- Valve member of an automatic water drain: rising air pressure in a filter bowl pushes it down onto a seal, and a spring lifts it when the line is vented.
- Datum: a ledge in the bowl, with an 11.8 mm hole through it. Heights count up.
- Cage: 14 mm bore standing on the ledge; a cross of two 2.4 mm bars at 2.9 mm stops the upward movement.
- Seal: O-ring 6 × 1.5 mm, centred 0.95 mm below the ledge. The user can screw it 1 mm up, which must hold the drain shut, or 1.5 mm down, which must open it at any pressure.
- Spring, below: 5 mm outside, 0.4 mm wire, its top at -0.4 mm with the piston raised; 1.4 N when the drain is shut.
- Must shut by 2 bar; sees 16 bar.
- Water, oil and some dirt, 0 to 50 °C.
- Yearly need: 50,000.

Three drain states come from one small moulding and where it can stop. With the piston against the cage, its 45° cone hangs about 0.5 mm clear of the seal, and water runs out. Pressure then pushes it down onto the ring.

The cone touches on a 6.4 mm circle, or 32 mm². The spring's 1.4 N lifts it again below 1.4 / 32 = 0.044 MPa, or 0.4 bar. At 16 bar the seal carries 1.6 × 32 = 51 N. Closing by 2 bar depends on the flow and must be tested.

Four lugs, whose corners clear the cage by 0.18 mm, guide it, and water passes between them. They land on the ledge after 1.4 mm. When the user lowers the seal by 1.5 mm, the piston can't follow far enough, and the drain opens.

It is moulded in acetal, which slides well when wet. A hollow in the top keeps the wall near 2 mm, so the cone doesn't sink out of round. A pip below centres the spring.

CAD program (CadQuery, mm):

```python
"""Drain piston. Zero is the underside of its lugs, 1.4 mm above the ledge with the piston raised."""

import cadquery as cq

CAGE_BORE = 14

PISTON_T, CONE_R, CONE_H = 1.5, 4.3, 1.8

# Bowl pressure pushes its cone into the drain's seal
piston = (
    cq.Workplane("XZ")
    .polyline([
        (0, -0.5), (1.3, -0.5), (3, PISTON_T), (4.7, PISTON_T), (4.7, 0), (CONE_R, 0),
        (CONE_R - CONE_H, -CONE_H), (1.9, -CONE_H), (1.6, -CONE_H - 1), (0, -CONE_H - 1),
    ])
    .close()
    .revolve(360, (0, 0, 0), (0, 1, 0))
    # The rim of the recess's floor is the smallest circle
    .edges(cq.selectors.RadiusNthSelector(0))
    .fillet(0.5)
)

# Lugs guide it in the cage, and land on the bowl when the seal is screwed away from under it
lugs = (
    cq.Workplane("XY")
    .polarArray(CAGE_BORE / 2 - 0.25 - 2.4, 0, 360, 4)
    .box(2.4, 2, PISTON_T, centered=(False, True, False))
)

result = piston.union(lugs)
```
